A toy robot's upper body, about 7 N, turns on its pelvis about a vertical axis. This part is fixed in the pelvis, carries the torso and takes the drive. Heights are from the top of the pelvis's ring, on that axis.

- Pelvis and torso each close round the part in two halves. Each has a ring with a 24.2 mm bore, 2.0 mm thick, and a recess 33 mm wide behind it. For draft, both faces of a ring lean away from the other ring, by 0.2 mm at the points farthest from its seam. The torso's ring starts at height 1.2.
- Pelvis slot against turning: 4.1 mm wide, 31.4 mm long, left to right.
- Drive: nylon pinion, 18 teeth, module 1, axis 20.05 mm away, heights 10.8 to 15.3; tooth force 32 N at clutch slip.
- Travel 25 degrees each way. Torso ribs, their faces 10.6 mm either side of the middle, start 13.3 mm behind the axis at heights 2.1 to 8.1; they should stop it at 25.5 degrees.
- Two motor leads, with plugs that fit a 5.4 mm hole, pass through the middle, clear of the teeth.
- 60,000 a year.

Bearing, gear, stop and cable duct share one axis here, so I make them one piece. Acetal slides well on the shells and against the nylon pinion.

The centre distance and the pinion give 22 teeth of module 1. With 32 N on a 4.5 mm face, a tooth sees about 22 MPa.

A middle flange, 35 mm across and 1.2 mm thick, lies between the two rings and carries the torso. Flanges of 32.6 mm above and below grip the rings with 0.05 mm of play where they lean farthest, which stops tilting. A 4 mm key fills the pelvis slot. The stop lug reaches 20.5 mm to the rear, and its sides slope so that they land flat on the ribs.

The bore narrows from 18 to 15.4 mm, leaving 2 mm under the teeth. A sleeve rises 2.5 mm above them to hold the leads off. The flanges face across the axis, so the mould needs two slides.

The model, in CadQuery:

```python
"""Waist collar."""

import math
import cadquery as cq

WALL = 2.0
DRAFT = math.tan(math.radians(0.7))
WAIST_RANGE = (-25, 25)
OVERRUN = 0.5  # degrees from the end of a driven range to its stop
WAIST_TEETH, WAIST_MODULE, WAIST_JOURNAL, WAIST_GEAR_Z = (18, 22), 1, 12, (226.5, 231)  # pinion, collar
WAIST_SEAT, WAIST_THRUST, WAIST_FLANGE, WAIST_PLAY = (215.7, 216.9), 17.5, 16.3, 0.1  # the lands of pelvis and torso; radii of the collar's flanges
WAIST_KEY, WAIST_GUARD = (15.5, 4), 233.5  # from the axis, width; top of the sleeve that keeps the leads off the teeth
WAIST_LUG, WAIST_LUG_Z = (20.5, 2), (220.3, 223.8)  # from the axis, half width at the tip
BACKLASH = 0.05


def polar(radius, angle):
    return radius * math.cos(math.radians(angle)), radius * math.sin(math.radians(angle))


def turned(profile):
    """A profile (radius, along) revolved about the z axis."""
    return cq.Workplane("XZ").polyline(profile).close().revolve(360, (0, 0, 0), (0, 1, 0))


def teeth(count, module, z=0):
    """The outline of an involute spur gear, 20 degrees, with a tooth on +x."""
    angle, pitch = math.radians(20), module * count / 2
    root, tip = pitch - module * 1.25, pitch + module

    def involute(a):
        return math.tan(a) - a

    def half(r):
        return math.degrees((math.pi * module / 2 - BACKLASH) / (2 * pitch)
                            + involute(angle) - involute(math.acos(min(pitch * math.cos(angle) / r, 1))))

    def flank(k, way):
        return [polar(r, 360 * k / count + way * half(r)) for r in (root, (root + tip) / 2, tip)]

    gear = cq.Workplane("XY", origin=(0, 0, z)).moveTo(*flank(0, -1)[0])
    for k in range(count):
        rise, fall = flank(k, -1), flank(k, 1)[::-1]
        if k:
            gear = gear.lineTo(*rise[0])
        gear = gear.threePointArc(*rise[1:]).lineTo(*fall[0]).threePointArc(*fall[1:])
    return gear.close()


def make_waist_collar():
    """Keyed in the pelvis. The torso stands and turns on its middle flange, the upper one keeps it from tilting, and the lug ends its range.
    The leg wires pass through. The brief's height 0 is z = 215.7 here, and the rear is +y."""
    groove = WALL + DRAFT * WAIST_FLANGE + WAIST_PLAY / 2
    low, high, tube, guard = WAIST_SEAT[0] - groove, WAIST_SEAT[1] + groove, 9.7, 9
    reach, half = WAIST_LUG
    root = half + (reach - tube - 2) * math.tan(math.radians(WAIST_RANGE[1] + OVERRUN))

    gear = teeth(WAIST_TEETH[1], WAIST_MODULE, WAIST_GEAR_Z[0]).extrude(WAIST_GEAR_Z[1] - WAIST_GEAR_Z[0])
    body = turned([(0, low - WALL), (WAIST_FLANGE, low - WALL), (WAIST_FLANGE, low), (WAIST_JOURNAL, low), (WAIST_JOURNAL, WAIST_SEAT[0]), (WAIST_THRUST, WAIST_SEAT[0]),
                   (WAIST_THRUST, WAIST_SEAT[1]), (WAIST_JOURNAL, WAIST_SEAT[1]), (WAIST_JOURNAL, high), (WAIST_FLANGE, high), (WAIST_FLANGE, high + 2.4),
                   (tube, high + 2.4), (tube, WAIST_GEAR_Z[0]), (guard, WAIST_GEAR_Z[0]), (guard, WAIST_GUARD), (0, WAIST_GUARD)])
    key = cq.Workplane("XY", origin=(0, 0, low)).rect(2 * WAIST_KEY[0], WAIST_KEY[1]).extrude(WAIST_SEAT[0] - low)
    lug = (
        cq.Workplane("XY", origin=(0, 0, WAIST_LUG_Z[0]))
        .polyline([(root, tube + 2), (half, reach), (-half, reach), (-root, tube + 2)])
        .close()
        .extrude(WAIST_LUG_Z[1] - WAIST_LUG_Z[0])
    )
    bore = turned([(0, low - WALL), (9, low - WALL), (8.9, high - 0.5), (7.9, high), (7.7, WAIST_GUARD), (0, WAIST_GUARD)])
    return body.union(gear).union(key).union(lug).cut(bore)


result = make_waist_collar()
```
